Four cables rise through the robot's base joint, and this part keeps them apart from the joint's grease. Datum is the underside of the base's deck, z up, on the joint's axis.

The deck has a 56 H7 bore from z 0 to 15 and four M5 threads from below on a 72 circle, at 45°. Above it the reducer's hollow is 60 wide. A lip seal for a 56 shaft sits at z 126 to 134 and turns round the part by ±170° at 195°/s; the casting over it has a 58 hole up to z 144. A bought snap-in liner needs a 48 bore and leaves 44 clear. Under the part hangs a cable bracket of 4 mm sheet with a 56.3 hole. It shares the four screws, must be centred, and brings 5 N m of twist. Screw heads leave 122 across below the deck. No grease may pass the deck bore. 400 a year.

The part has to be a sealing surface, a cable way and a locating spigot at once, so I turn it in one piece from heavy C45 tube and blacken it. The seal rubs at only π × 56 × 195/360 = 95 mm/s, so I leave the surface unhardened.

Outside it is 56 less 0.04, inside 48, which leaves a 4 mm wall. It ends at z 153, 9 above the casting's hole, and its top is chamfered to lead the seal's lip on. A lip seal for a 56 shaft wants about 4 off the diameter; with a plain edge break of 1.2 the edge could catch or fold the lip and let grease past. So the chamfer runs down to 52 over the top 5 mm, which still leaves a 1 mm rim round the bore's own chamfer.

A flange of 86 by 5 bears on the deck, with four 5.5 holes. The cables' twist puts 5 / (4 × 0.036) = 35 N on each screw. Below the flange the tube runs on for 4 mm at 56, which centres the bracket with 0.3 of play.

An O-ring groove 3 wide and 1.6 deep lies inside the deck bore, centred 6 above the flange; 2.4 mm of wall remains under it.

CAD program (FreeCAD, mm):

```python
"""J1 guide tube. Its z = 0 is the flange's underside, 5 below the underside of the deck."""

import math
import FreeCAD as App
import Part
from FreeCAD import Vector

LEAD_IN = 0.5
FIT = 0.04
LIP_LEAD = (4, 5)  # the chamfer that leads a seal's lip on: off the diameter, length
CLEARANCE = {3: 3.4, 4: 4.5, 5: 5.5, 6: 6.6, 8: 9, 10: 11, 12: 13.5, 16: 18}


def polar(r, angle, centre=(0, 0)):
    return (centre[0] + r * math.cos(math.radians(angle)), centre[1] + r * math.sin(math.radians(angle)))


def ring(d, count, first=0, centre=(0, 0)):
    return [polar(d / 2, first + 360 * k / count, centre) for k in range(count)]


TUBE_RINGS, TUBE_RING_Z = {1: (52.5, 2), 4: (58.5, 2)}, 6  # from the tube's flange
TUBE_1 = (56, 48, 86, 5, 158, 56)  # outside, inside, flange, its thickness, length, seat
HANGER_T = 4  # the cleat hanger sits on a spigot under the tube's flange, and shares its screws
SCREW_SIZE, SCREW_POINTS = 5, ring(72, 4, 45)


def groove_size(seal):
    return 1.5 * seal[1], 0.8 * seal[1]


def tube_of(outside, inside):
    points = [Vector(d / 2, 0, z) for d, z in outside + inside[::-1]]
    profile = Part.Face(Part.makePolygon(points + points[:1]))
    return profile.revolve(Vector(0, 0, 0), Vector(0, 0, 1), 360)


def chamfered(d, start, end, by=LEAD_IN):
    """A plain outside from start to end; a negative chamfer makes it a bore."""
    return [(d - 2 * by, start), (d, start + abs(by)), (d, end - abs(by)), (d - 2 * by, end)]


def tube_groove(size, seal):
    """Its floor's diameter, and where it begins and ends."""
    width, depth = groove_size(seal)
    return size[5] - 2 * depth, size[3] + TUBE_RING_Z - width / 2, size[3] + TUBE_RING_Z + width / 2


size = TUBE_1
seal = TUBE_RINGS[1]
spigot = HANGER_T  # how far the tube runs on behind its flange

d, inside, flange, t, length, seat = size
floor, start, end = tube_groove(size, seal)
outline = [
    (d - 2 * LEAD_IN, -spigot), (d, LEAD_IN - spigot), (d, 0),
    (flange - 1, 0), (flange, 0.5), (flange, t), (seat - FIT, t),
    (seat - FIT, start), (floor, start), (floor, end), (seat - FIT, end),
    (d - FIT, length - LIP_LEAD[1]), (d - LIP_LEAD[0], length),
]
tube = tube_of(outline, chamfered(inside, -spigot, length, -1))

screws = [Part.makeCylinder(CLEARANCE[SCREW_SIZE] / 2, t + 2, Vector(x, y, -1)) for x, y in SCREW_POINTS]
tube = tube.cut(screws)

result = tube
Part.show(result)
```
